The power switch of a toy quadcopter sits inside the belly, and its lever is too short and thin for a finger. Design the button that goes on it. Datum: the belly panel's outer face, z = 0, with z up into the craft; mm.

The panel is 1.1 thick and has an opening 4.8 × 7.4. The switch's body starts at z = 2.5. Its lever, 2 × 2, points down to z = −1.7 and slides 2 along the opening's long side, 1 either way from its middle.

The button is put on the lever before the board is fitted from inside. It must never come off outward, since children could swallow it. It should be found by touch, and may stand up to 5 out of the panel. One per craft, 50,000 a year.

The button must be unable to leave through the opening, so it has a flange behind the panel. The flange is 6.4 mm wide against the opening's 4.8 mm and overlaps both long edges by 0.8 mm wherever the lever stands. It is 1 mm thick and lies in the 1.4 mm between panel and switch, with 0.2 mm free on each side.

The body is 4.2 × 4.6 mm at its outer end. Along the slide it leaves room for the 2 mm of travel. It stands 2.7 mm out of the panel, and two cross ribs add 0.5 mm for the finger to push on.

A square socket, 1.95 mm wide and 4 mm deep, grips the 2 mm lever without glue and leaves a 1 mm end wall.

It is injection moulded in ABS, which has enough give for that fit. The outside tapers from the flange, so it releases from a plain two-part tool.

CAD program (FreeCAD, mm):

```python
"""Switch cap. Its flange lies behind the belly's panel, so it cannot come off.

Here z = 0 is the flange's inner face, 2.3 above the panel's outer face; z points up into the craft.
SWITCH_Z and CAP_Z are heights in the craft, where the panel's outer face is at 50.
"""

import math
import FreeCAD as App
import Part
from FreeCAD import Vector

SWITCH_Z = 57
SWITCH = (4.3, 8.6, 4.5)
LEVER = (2, 4.2)
CAP, CAP_FLANGE, CAP_Z = (4.2, 4.6, 5), (6.4, 7.6, 1), 52.3
GRIP = 0.05
SIDES = (-1, 1)


def lean(height, angle):
    return abs(height) * math.tan(math.radians(angle))


def outline(xs, ys, z, more=0, corner=0):
    """A rectangle at height z, grown by more on each side, with its corners rounded if corner is set."""
    x0, x1 = xs[0] - more, xs[1] + more
    y0, y1 = ys[0] - more, ys[1] + more
    if not corner:
        return Part.makePolygon([Vector(x0, y0, z), Vector(x1, y0, z), Vector(x1, y1, z), Vector(x0, y1, z), Vector(x0, y0, z)])
    r = corner + more
    centres = [(x1 - r, y0 + r, -90), (x1 - r, y1 - r, 0), (x0 + r, y1 - r, 90), (x0 + r, y0 + r, 180)]
    arcs = []
    for x, y, start in centres:
        angles = [math.radians(start + turn) for turn in (0, 45, 90)]
        arcs.append([Vector(x + r * math.cos(a), y + r * math.sin(a), z) for a in angles])
    edges = []
    for i, points in enumerate(arcs):
        edges.append(Part.Arc(*points).toShape())
        edges.append(Part.LineSegment(points[2], arcs[(i + 1) % 4][0]).toShape())
    return Part.Wire(edges)


def pad(xs, ys, root, tip, corner=0, draft=0.6):
    """A drafted rib, pad or window from z = root to z = tip, of the size xs, ys at its tip."""
    more = lean(tip - root, draft)
    return Part.makeLoft([outline(xs, ys, root, more, corner), outline(xs, ys, tip, 0, corner)], True, True)


def span(size, middle=0):
    return (middle - size / 2, middle + size / 2)


cap = pad(span(CAP[0]), span(CAP[1]), 0, -CAP[2], 0.6)
cap = cap.fuse(pad(span(CAP_FLANGE[0]), span(CAP_FLANGE[1]), 0, -CAP_FLANGE[2], 0.6)).removeSplitter()
cap = cap.multiFuse([pad(span(CAP[0] - 0.6), span(0.9, side * 1.2), -CAP[2], -CAP[2] - 0.5, draft=10) for side in SIDES]).removeSplitter()
cap = cap.cut(pad(span(LEVER[0] - GRIP), span(LEVER[0] - GRIP), 0, SWITCH_Z - SWITCH[2] - LEVER[1] - CAP_Z, draft=0))

result = cap
Part.show(result)
```
